Tactile sensors on a gripper's flexible finger need a cover that touches the apple.

- The finger's gripping wall is 3 mm thick and gently curved. Measured from the finger's pivot it runs from x = 18.4 mm, where it is 21.4 mm wide, to x = 131.5 mm, where it is 15.8 mm wide. Its face is an arc, hollow toward the apple, through heights of -4.2 mm at x = 18.4 mm, 2.1 mm at x = 80 mm and 5.2 mm at the bare tip, x = 141 mm. Heights count from the pivot toward the finger's back.
- Six film sensors, 14 x 14 x 0.3 mm, are taped to it at 15 mm pitch, the last centred at x = 123 mm. At the edge nearer the pivot, each one's flat tail passes through the wall in a slot 1 mm long and 5.4 mm wide.
- Along each inner edge the wall has seven rebates, 6 mm long, 1.5 mm wide and 0.8 mm deep, at 14.8 mm pitch from x = 29.6 mm.
- The cover must pass on pressures from 0.5 N, up to 11 N in all, without bruising fruit or slipping on a damp apple.
- It bends with the wall at every pick and must not peel off. Dew must not reach the sensors from the fruit's side.
- Four per hand: 40 a year.

Silicone is soft, grips damp fruit and bends with the wall. I cast it directly round the finger with its sensors in place, in a simple mould, so it fits the curve and leaves no gap for dew on the fruit's side. Before that, a dab of the same silicone, thickened and left to set, closes each of the six tail slots from the inner side, or the casting would run through them.

Thickness is a compromise. A thick layer spreads a light touch over several sensing points, and a thin one wears through. I choose 1.1 mm, which leaves 0.8 mm over the sensor films. Whether 0.5 N still reads clearly has to be tested.

Silicone bonds poorly to many plastics, so the skin does not rely on adhesion alone. It wraps both edges of the wall with lips 0.8 mm thick, over the full 3 mm, and fills the fourteen rebates behind. Those hooks hold it when the apple drags sideways. Between them the inner side of the wall stays free. The last hooks end 10 mm short of the skin's outer end, though, and the last sensor only 1.5 mm short of it. There the bond alone must stop peeling and keep dew out, so the wall and the films get a primer for silicone before casting. Whether that end stays down on wet fruit has to be tested.

The model, in CadQuery:

```python
"""Skin. Silicone over the arrays, hooked round both edges of the gripping wall."""

import math
import cadquery as cq

ROOT = 18.4
SEAT_OUT = 34.2
TIP = 141
SHOULDER = 131.5
FACE_POINTS = [(ROOT, -4.2), (80, 2.1), (TIP, 5.2)]
ROOT_W, SHOULDER_W, TIP_R, SHOULDER_R = 21.4, 15.8, 3, 8
FACE_T = 3
SKIN_T, SKIN_LIP = 1.1, 0.8  # clear silicone
KEY_L, KEY_W, KEY_T = 6, 1.5, 0.8  # between the hinge eyes on the wall's inner side, the skin's lips hook into the rebates
FIRST_EYE = 37
EYE_PITCH = 14.8
EYES = 6
ARRAY = 14
ARRAY_T = 0.3
ARRAY_PITCH = 15
ARRAYS = 6
LAST_ARRAY = 123


def circle_through(a, b, c):
    arc = cq.Edge.makeThreePointArc(cq.Vector(*a), cq.Vector(*b), cq.Vector(*c))
    center = arc.arcCenter()
    return center.x, center.y, arc.radius()


FACE_ARC = circle_through(*FACE_POINTS)


def on_face(x, depth=0.0):
    """The point at x that lies so deep under the gripping face."""
    return x, FACE_ARC[1] + math.sqrt((FACE_ARC[2] + depth) ** 2 - (x - FACE_ARC[0]) ** 2)


def face_band(start, end, shallow, deep):
    """A layer along the gripping face, wider than the finger."""
    middle = (start + end) / 2
    return (
        cq.Workplane("XZ")
        .moveTo(*on_face(start, shallow))
        .threePointArc(on_face(middle, shallow), on_face(end, shallow))
        .lineTo(*on_face(end, deep))
        .threePointArc(on_face(middle, deep), on_face(start, deep))
        .close()
        .extrude(ROOT_W, both=True)
    )


def finger_width(x):
    return ROOT_W + (SHOULDER_W - ROOT_W) * (x - ROOT) / (SHOULDER - ROOT)


def finger_taper(start, end, more=0.0):
    return [(x, side * (finger_width(x) / 2 + more)) for x, side in ((start, -1), (end, -1), (end, 1), (start, 1))]


def prism(points):
    """An outline seen from the finger's back, through its whole height."""
    return cq.Workplane("XY", origin=(0, 0, -SEAT_OUT)).polyline(points).close().extrude(2 * SEAT_OUT)


def finger_plan():
    """The finger's outline, seen from its back."""
    taper = finger_taper(ROOT, SHOULDER)
    return (
        prism([*taper[:2], (TIP + 1, 0), *taper[2:]])
        .edges("|Z").edges(">>X[-2]").fillet(SHOULDER_R)
        .edges("|Z").edges(">X").fillet(TIP_R)
    )


def array_x(i):
    """0 is the array next to the root."""
    return LAST_ARRAY - (ARRAYS - 1 - i) * ARRAY_PITCH


def array_place(i):
    """The middle of an array's seat."""
    x, z = on_face(array_x(i))
    angle = math.degrees(math.atan2(x - FACE_ARC[0], z - FACE_ARC[1]))
    return cq.Location(cq.Vector(x, 0, z), cq.Vector(0, 1, 0), angle)


def array_film():
    """An array's film, bent to the finger's face; its seat is at z = 0."""
    radius = FACE_ARC[2]
    inner = radius - ARRAY_T

    def rim(r, x):
        return x, math.sqrt(r * r - x * x) - radius

    return (
        cq.Workplane("XZ")
        .moveTo(*rim(radius, -ARRAY / 2))
        .threePointArc(rim(radius, 0), rim(radius, ARRAY / 2))
        .lineTo(*rim(inner, ARRAY / 2))
        .threePointArc(rim(inner, 0), rim(inner, -ARRAY / 2))
        .close()
        .extrude(ARRAY / 2, both=True)
    )


wall = face_band(ROOT, SHOULDER, 0, 2 * FACE_T).intersect(finger_plan())

# Rebates in both inner edges of the gripping wall.
core = prism(finger_taper(ROOT, SHOULDER, -KEY_W))
for i in range(EYES + 1):
    x = FIRST_EYE + (i - 0.5) * EYE_PITCH
    rebate = face_band(x - KEY_L / 2, x + KEY_L / 2, FACE_T - KEY_T, FACE_T + KEY_T).cut(core)
    wall = wall.cut(rebate)

skin = (
    face_band(ROOT, SHOULDER, -SKIN_T, FACE_T)
    .intersect(prism(finger_taper(ROOT, SHOULDER, SKIN_LIP)))
    .cut(wall)
)
film = array_film().val()
for i in range(ARRAYS):
    skin = skin.cut(cq.Workplane(obj=film.moved(array_place(i))))

result = skin
```
